- Covers the key panel of a battery-powered camera head: four keys and a two-digit display.
- Datum: centre of the panel recess, x right, y up.
- Recess in the ABS case: 67.4 × 19.6 mm, corners R4.2. Its depth will follow this part, which finishes flush.
- Keys at x = −25.2, −14.1, −4.4 and 5.3 mm, y = 2 mm. Behind each, a 2.6 mm pip on a springy tongue stands 0.30 mm above the recess floor and must move about 0.4 mm.
- Round the row of keys the floor is relieved 0.35 mm deep, 11.2 mm wide.
- Display digits: 11.2 × 6.7 mm, centred at (22.5, 2), behind a tinted pane of 17.8 × 11.4 mm that this part must retain.
- A press should take about 5 N. Outdoor dust, 0 to 40 °C.
- 20,000 a year.

One sheet over all four keys keeps dust out of their slots and needs no separate buttons. Polycarbonate film 0.254 mm thick can be formed into domes and still flexes under a finger.

Each dome is 8.2 mm across and 0.35 mm high. A finger finds it, and its inside clears the pip by 0.10 mm at the middle, 0.05 mm of it from the adhesive under the film, so an untouched key isn't loaded. The dome is smaller than the 11.2 mm relief, which leaves a free ring of film round it to give way. The film should take about 3.5 N of the 5 N; that is to be tested.

The outline is 67 × 19.2 mm with R4 corners, 0.2 mm inside the recess all round. The window is an opening of 14.2 × 7.8 mm: it clears the digits and laps the pane by 1.8 mm on every side. An adhesive backing 0.05 mm thick, left off over the key relief, bonds the film to the recess floor and to the pane's rim. For a flush finish the recess must be as deep as both together, 0.30 mm. After forming, a steel-rule die cuts the outline and opening in one stroke. A router would lift and tear film this thin, and at 20,000 a year the die adds little to each piece.

The part in build123d (millimetres):

```python
"""Front overlay."""

from build123d import *

PANEL_W, PANEL_H, PANEL_R, PANEL_Z = 67, 19.2, 4, 25.7
FILM_T = 0.254  # 0.010 inch overlay film
KEY_X, KEY_Z, KEY_D, KEY_RISE = (-25.2, -14.1, -4.4, 5.3), 27.7, 8.2, 0.35
WINDOW_X, WINDOW_W, WINDOW_H = 22.5, 14.2, 7.8
PANEL_KEYS = [(x, KEY_Z - PANEL_Z) for x in KEY_X]


def embossed_keys(places, d):
    """The outside and the inside of low key domes in a film."""
    with BuildPart() as dome:
        with BuildSketch(Plane.XZ):
            with BuildLine():
                Polyline((0, KEY_RISE), (0, 0), (d / 2, 0))
                TangentArc((0, KEY_RISE), (d / 2, 0), tangent=(1, 0))
            make_face()
        revolve(axis=Axis.Z)
    return [[Location((x, y, z)) * dome.part for x, y in places] for z in (FILM_T, 0)]


with BuildPart() as film:
    with BuildSketch():
        RectangleRounded(PANEL_W, PANEL_H, PANEL_R)
        with Locations((WINDOW_X, KEY_Z - PANEL_Z)):  # the display window lies behind this opening
            RectangleRounded(WINDOW_W, WINDOW_H, 0.8, mode=Mode.SUBTRACT)
    extrude(amount=FILM_T)
    outside, inside = embossed_keys(PANEL_KEYS, KEY_D)
    add(outside)
    add(inside, mode=Mode.SUBTRACT)

result = film.part
```
